Steel beams up to 700 mm wide lie on narrow slats while a laser cuts them. This part holds one slat above its trestle.

Datum: mid-width of the trestle, with the top of its cross bar as z = 0.

- Cross bar: 50 mm square tube, 370 mm long, with its outer side free for welding
- Slat: 20 mm thick, underside at z = 240. Its level stretch ends 385 mm to each side of the middle, and it needs support that far out.
- Worst load: a 45 kN beam that bears on four slats only, so 11.3 kN here. It comes down through the beam's two flanges, which may stand as far out as the ends of the level stretch.
- The slat wears out and is replaced; this part stays.
- It must conduct, because the beam is earthed through it.
- Slag and sparks fall past it.
- 800 a year

The load arrives up to 385 mm out and must go down to a 370 mm bar, so the part widens upward like a bracket with two arms. It is a flat profile, laser-cut from 10 mm S235. Steel also gives the earth path through its welds.

The foot is 160 mm wide and laps 40 mm over the bar's side, which gives weld length without any fold. A trapezoidal window leaves a 60 mm chord under the slat and two sloping struts at least 72 mm wide. It saves 2.2 kg a piece.

With 5.6 kN at the end of an arm, the chord carries 5.6 × 305 / 165 = 10.4 kN. Over 60 x 10 mm that is 17 MPa. A load over mid-window bends the chord most: 11,300 × 400 / 8 / 6,000 = 94 MPa. That leaves room for hard landings and laser nicks. The carrier is painted with its trestle.

CAD program (build123d, mm):

```python
"""Slat carrier. Laps over the side of a trestle's cross bar, under the beam"""

from build123d import *

UP = (0, 0, 1)
AHEAD = (1, 0, 0)
FAR = (0, 1, 0)
PLATE = 10
HEAVY = 20


def pm(a, middle=0):
    return middle - a, middle + a


TUBE = 50
BAR_L = 370
SILL_Z = 170
TRESTLE_TOP = SILL_Z + 2 * TUBE + BAR_L
BEAM_Z = 910
SLAT, SLAT_L, SLAT_HORN, SLAT_BASE = (HEAVY, 30), 820, 25, (80, 40)  # the horns lead in a beam that comes down 60 aside
CUT = Mode.SUBTRACT
PLANES = {"X": (Plane.YZ, AHEAD), "Y": (Plane.XZ, FAR), "Z": (Plane.XY, UP)}  # sketches are (y, z), (x, z) and (x, y)


def outline(points, radius=0):
    with BuildSketch() as sketch:
        with BuildLine():
            Polyline(*points, close=True)
        make_face()
        if radius:
            fillet(sketch.vertices(), radius)
    return sketch.sketch


def prism(axis, sketch, span, mode=Mode.ADD):
    plane, way = PLANES[axis]
    extrude(Pos(Vector(way) * min(span)) * (plane * sketch), amount=abs(span[1] - span[0]), dir=way, mode=mode)


tall, half, (base, lap) = BEAM_Z - SLAT[1] - TRESTLE_TOP, SLAT_L / 2 - SLAT_HORN, SLAT_BASE
side = [(base, -lap), (base, 0), (half, tall - 20), (half, tall)]
with BuildPart() as carrier:
    prism("X", outline(side + [(-y, z) for y, z in side[::-1]]), pm(PLATE / 2))
    prism("X", outline([(-40, 60), (40, 60), (200, tall - 60), (-200, tall - 60)], 15), pm(PLATE), CUT)

result = carrier.part
```
